Two doors of a steel control box meet in the middle of its opening. An upright there must cover the gap between them and give their locks something to catch. Datum: centre of the opening, front plane of the box; x right, y into the box, z up, mm.

- The box offers two sheet edges, 2 thick, at z±285 and y0–2.
- The doors end at x±3.5; their 2 mm rims close against y0.
- Lock axes at x±50.5, z−30. Each cam is 3 thick with its front face at y2, and its tip is 40 from the axis. It turns 90°, from upright to pointing at the middle.
- The locks only keep the doors shut: about 10 N each.
- Indoors, painted with the box.
- Needed: 600 a year.

The upright is a shallow channel, 570 mm long to fit between the two sheet edges, where it is welded. It is laser cut and bent from 2 mm DC01. The 2 mm thickness puts its back exactly where the cams slide.

The face is 48 mm wide, so each door overlaps it by 20.5 mm. Flanges 15 mm deep stiffen it, but they stand in the way of the cams. Both are cut away over 100 mm at lock height. A cam crosses the flange line within 30 mm of its axis, so 20 mm is spare above and below. The tip then reaches 8.5 mm behind the face.

At these notches only a flat strip of 38 × 2 mm is left. With the ends taken as free to turn, two locks at 10 N give 20 × 570/4/25 mm³ = 114 MPa. A pull of 50 N would reach about 285 MPa and bend the strip, so the mullion keeps doors shut but does not resist forcing.

CAD program (CadQuery, mm):

```python
"""Mullion."""

import cadquery as cq

HEIGHT = 1850
T = 2  # sheet; every bend has an inside radius of one thickness
BOX_Z = 1240
BOX_RIM = 20
BREAKER_LOCK_Z = 1515

middle, reach = (BOX_Z + HEIGHT) / 2, (HEIGHT - BOX_Z) / 2 - BOX_RIM
outer = BOX_RIM + 4
flange = 15
flat = outer - 2 * T

# flanges point to the rear
mullion = (
    cq.Workplane("XY")
    .moveTo(-flat, 0)
    .lineTo(flat, 0)
    .tangentArcPoint((outer, 2 * T), relative=False)
    .lineTo(outer, flange)
    .lineTo(outer - T, flange)
    .lineTo(outer - T, 2 * T)
    .tangentArcPoint((flat, T), relative=False)
    .lineTo(-flat, T)
    .tangentArcPoint((-outer + T, 2 * T), relative=False)
    .lineTo(-outer + T, flange)
    .lineTo(-outer, flange)
    .lineTo(-outer, 2 * T)
    .tangentArcPoint((-flat, 0), relative=False)
    .close()
    .extrude(reach, both=True)
)

# the lock cams pass the flanges
notches = (
    cq.Workplane("XY", origin=(0, flange / 2, BREAKER_LOCK_Z - middle))
    .pushPoints([(-BOX_RIM - 1.5, 0), (BOX_RIM + 1.5, 0)])
    .box(5, flange, 100)
)

result = mullion.cut(notches)
```
